The elbow of an arm prosthesis turns on this part, which also sets how stiffly it turns.
- Two fork ears, each 6.5 mm thick, outer faces 28 mm apart, with 8 mm bores in line. Between them the forearm turns on two bushes of 8 mm bore, each 5 mm long and up against its ear.
- Beyond one ear: two disc springs (8.2 mm bore, 2 mm high together when pressed) and a slotted M8 x 1 nut, 6.5 mm high. They clamp the ears with 960 N, adjusted at assembly.
- Room beyond the ears: 14 mm diameter and 3 mm deep at one end, 17 mm and 9.3 mm at the nut's end.
- Load across it: 2,150 N with the elbow locked and 10 kg in the hand.
- Sweat reaches it. 200 a year.

A headed pin with a thread at its far end serves as both axle and clamp bolt. The shank is 7.98 mm for a running fit in the 8 mm bores. Even if one ear took the whole 2,150 N, shear would be 2,150 / 50 = 43 MPa. Bending counts for more: from mid-ear to mid-bush is 6.5 / 2 + 5 / 2 = 5.75 mm, and the shank's section modulus is 49.9 mm³, which gives 2,150 x 5.75 / 49.9 = 248 MPa. The clamping adds 960 / 50 = 19 MPa, 267 MPa in all. Cold-drawn free-cutting stainless 303 yields at about 400 MPa, so it is enough and needs no hardening or coating. Annealed bar, at about 240 MPa, won't do.

Under the head the pin is 37 mm long: 28 mm through the ears, 2 mm of springs, 6.5 mm of nut and 0.5 mm over. The M8 x 1 thread takes the last 9 mm and so stops at the ear's outer face, which leaves plain shank in both bores.

The head is 13 mm across and 2.5 mm high, to fit its recess. A slot 1.5 mm wide and 1.3 mm deep lets a screwdriver hold the pin while the nut is set. The pin is turned and threaded in one chucking and slotted afterwards.

The part in build123d (millimetres):

```python
"""Pivot pin. Its end has an M8 x 1 thread; the slot holds it while the drag is set."""

from build123d import *

DISC_SPRING, ROUND_NUT = (8.2, 16, 0.9, 1), (14, 6.5)
EAR_OUT = 14
PIVOT_D = 8
PIVOT_HEAD = (13, 2.5)
PIVOT_SLOT = (1.5, 1.3)


def block(x, y, z):
    return Solid.make_box(x[1] - x[0], y[1] - y[0], z[1] - z[0], Plane((x[0], y[0], z[0])))


def turned(profile):
    """The solid of revolution about Z of a profile of radius, Z."""
    with BuildPart() as body:
        with BuildSketch(Plane.XZ):
            Polygon(*profile, align=None)
        revolve(axis=Axis.Z)
    return body.part


PIVOT_R, PIVOT_LONG = PIVOT_D / 2 - 0.01, 2 * EAR_OUT + 2 * DISC_SPRING[3] + ROUND_NUT[1] + 0.5
PIVOT_PROFILE = ((PIVOT_R - 0.7, PIVOT_LONG), (PIVOT_R, PIVOT_LONG - 0.7), (PIVOT_R, 0), (PIVOT_HEAD[0] / 2, 0), (PIVOT_HEAD[0] / 2, -PIVOT_HEAD[1]))

(wide, deep), top = PIVOT_SLOT, -PIVOT_HEAD[1]
with BuildPart() as pin:
    add(turned(((0, PIVOT_LONG), *PIVOT_PROFILE, (0, top))))
    add(block((-PIVOT_D, PIVOT_D), (-wide / 2, wide / 2), (top, top + deep)), mode=Mode.SUBTRACT)

result = pin.part
```
